A teaching robot needs an outer wall round its drives and battery, open above and below. Zero is on the ground midway between the wheels; y runs to the rear, z up.

- Floor plate and deck inside: 142.8 × 244.8, corners 22.4, centred at y = -2. The plate's top is at z = 22, the deck's at z = 91, flush with the wall.
- The floor plate's M3 screws come from below at (±63.5, -52) and (±18, 112.5).
- Motor brackets reach x = ±71. Axles at y = ±80, z = 37.5 carry 30 mm flanges from x = ±73.5 outward; motor screw heads reach z = 61. The wall is lowered over all this. Wheels begin at x = ±78.
- 12 mm panel fittings: button in the nose at z = 69, socket in the rear at x = 30, z = 72.
- Air must pass through the sides.
- Pupils lift the loaded robot by it: 54 N, perhaps on two screws.
- 1,000 a year.

Between the brackets at 71 mm and the wheels at 78 there is room for a thin wall only. I use 2 mm 5052-H32, from 72 to 74 mm, cut by laser as one strip. It is rolled round four 25 mm corners, which are kind to hands, and welded in the middle of the rear wall.

Four tabs, 14 mm wide, fold inward over the floor plate, with 4.2 mm holes for clinch nuts. If two tabs lift the robot, each takes 27 N at 9.5 mm from the middle of the wall's sheet: 257 N mm over 9.3 mm³ is 28 MPa.

The axle notches are open at the bottom, so the wall can come down over the shafts. They are 33 mm wide, 1.5 mm clear of the flange on each side, and end at z = 62, just over the screw heads. Three curved gills in each side let air through. The fittings get 12.3 mm holes.

CAD program (CadQuery, mm):

```python
"""Shell."""

import cadquery as cq

SIDES = (1, -1)
SHEET, BEND_R, RELIEF_W = 2, 2, 2
CLINCH_HOLE = 4.2
BODY_W, BODY_L, BODY_H, BODY_R, BODY_Z = 148, 250, 70, 25, 21
BODY_Y = -2  # the body's middle, from the middle between the axles
NOSE_Y, TAIL_Y = BODY_Y - BODY_L / 2, BODY_Y + BODY_L / 2
FLOOR_Z = 22  # top of the floor plate
SEAM = 0.1  # welded butt seam in the rear wall
GILLS = [((12.5, 77), 3.1, (-13, 68.5), (-38, 51.5)),  # (y, z) of the wide end, its radius, the middle, the tip
         ((21.5, 62), 3.6, (-5, 56.5), (-32, 45)),
         ((32.5, 44.5), 3.8, (3, 43.5), (-27, 37.5))]
GILL_TIP_R = 1.2
AXLE_NOTCH_W, AXLE_NOTCH_Z, AXLE_NOTCH_R = 33, 62, 10  # lets the shell down over the shafts and motor screws, behind the wheels
TAB_Y, TAB_X, TAB_W, TAB_L, TAB_SCREW = -52, 18, 14, 16, 10.5  # tabs in the side walls and the rear wall, clear of the corners' former
TAB_ROOM_W, TAB_ROOM_Z = TAB_W + 2 * RELIEF_W, FLOOR_Z + 6
TAB_SCREWS = [(s * (BODY_W / 2 - TAB_SCREW), TAB_Y) for s in SIDES] + [(s * TAB_X, TAIL_Y - TAB_SCREW) for s in SIDES]
BUTTON_Z, PANEL_HOLE = 69, 12.3
CHARGE_X = 30
CHARGE_Z = 72
WHEELBASE = 160


def body_block(inset):
    return (
        cq.Workplane("XY", origin=(0, BODY_Y, BODY_Z))
        .rect(BODY_W - 2 * inset, BODY_L - 2 * inset)
        .extrude(BODY_H)
        .edges("|Z")
        .fillet(BODY_R - inset)
    )


def across():
    """The plane, in y and z, from which both side walls are cut."""
    return cq.Workplane("YZ", origin=(-BODY_W, 0, 0))


def gill(wide, radius, middle, tip):
    spine = cq.Edge.makeThreePointArc(cq.Vector(*wide), cq.Vector(*middle), cq.Vector(*tip))

    def point(k, along, aside):
        p, t = spine.positionAt(k), spine.tangentAt(k)
        return (p.x + along * t.x - aside * t.y, p.y + along * t.y + aside * t.x)

    halves = ((0, radius), (0.5, (radius + GILL_TIP_R) / 2), (1, GILL_TIP_R))
    upper, lower = ([point(k, 0, s * half) for k, half in halves] for s in SIDES)
    return (
        across()
        .moveTo(*upper[0])
        .threePointArc(upper[1], upper[2])
        .threePointArc(point(1, GILL_TIP_R, 0), lower[2])
        .threePointArc(lower[1], lower[0])
        .threePointArc(point(0, -radius, 0), upper[0])
        .close()
        .extrude(2 * BODY_W)
    )


def bent_tab():
    """A tab, bent in towards -x from a wall whose outer face lies at x = 0."""
    outer_r = BEND_R + SHEET
    return (
        cq.Workplane("XZ", origin=(0, TAB_W / 2, 0))
        .moveTo(0, TAB_ROOM_Z)
        .lineTo(0, FLOOR_Z + outer_r)
        .tangentArcPoint((-outer_r, FLOOR_Z), relative=False)
        .lineTo(-TAB_L, FLOOR_Z)
        .lineTo(-TAB_L, FLOOR_Z + SHEET)
        .lineTo(-outer_r, FLOOR_Z + SHEET)
        .tangentArcPoint((-SHEET, FLOOR_Z + outer_r), relative=False)
        .lineTo(-SHEET, TAB_ROOM_Z)
        .close()
        .extrude(TAB_W)
    )


shell = body_block(0).cut(body_block(SHEET))
shell = shell.cut(
    cq.Workplane("XY", origin=(0, TAIL_Y, BODY_Z)).rect(SEAM, 4 * SHEET).extrude(BODY_H)
)

# side walls: three gills, two axle notches and the room of a tab
for wide, radius, middle, tip in GILLS:
    shell = shell.cut(gill(wide, radius, middle, tip))
axle_notches = (
    across()
    .pushPoints([(s * WHEELBASE / 2, BODY_Z) for s in SIDES])
    .rect(AXLE_NOTCH_W, 2 * (AXLE_NOTCH_Z - BODY_Z))
    .extrude(2 * BODY_W)
    .edges("|X")
    .fillet(AXLE_NOTCH_R)
)
side_tab_room = (
    across()
    .center(TAB_Y - TAB_W / 2, BODY_Z)
    .rect(TAB_ROOM_W + TAB_W, 2 * (TAB_ROOM_Z - BODY_Z))
    .extrude(2 * BODY_W)
    .edges("|X")
    .fillet(RELIEF_W / 2)
)
shell = shell.cut(axle_notches).cut(side_tab_room)

# rear wall: the room of two tabs and the charging socket's hole
rear = cq.Workplane("XZ", origin=(0, TAIL_Y, 0))
rear_tab_rooms = (
    rear.pushPoints([(s * TAB_X, BODY_Z) for s in SIDES])
    .rect(TAB_ROOM_W, 2 * (TAB_ROOM_Z - BODY_Z))
    .extrude(SHEET)
    .edges("|Y")
    .fillet(RELIEF_W / 2)
)
charge_hole = rear.pushPoints([(CHARGE_X, CHARGE_Z)]).circle(PANEL_HOLE / 2).extrude(SHEET)
shell = shell.cut(rear_tab_rooms).cut(charge_hole)

tab = bent_tab()
for s in SIDES:
    side_tab = tab.rotate((0, 0, 0), (0, 0, 1), 0 if s > 0 else 180).translate((s * BODY_W / 2, TAB_Y, 0))
    rear_tab = tab.rotate((0, 0, 0), (0, 0, 1), 90).translate((s * TAB_X, TAIL_Y, 0))
    shell = shell.union(side_tab).union(rear_tab)

shell = shell.cut(
    cq.Workplane("XY", origin=(0, 0, FLOOR_Z)).pushPoints(TAB_SCREWS).circle(CLINCH_HOLE / 2).extrude(SHEET)
)
shell = shell.cut(
    cq.Workplane("XZ", origin=(0, NOSE_Y + 2 * SHEET, BUTTON_Z)).circle(PANEL_HOLE / 2).extrude(4 * SHEET)
)

result = shell
```
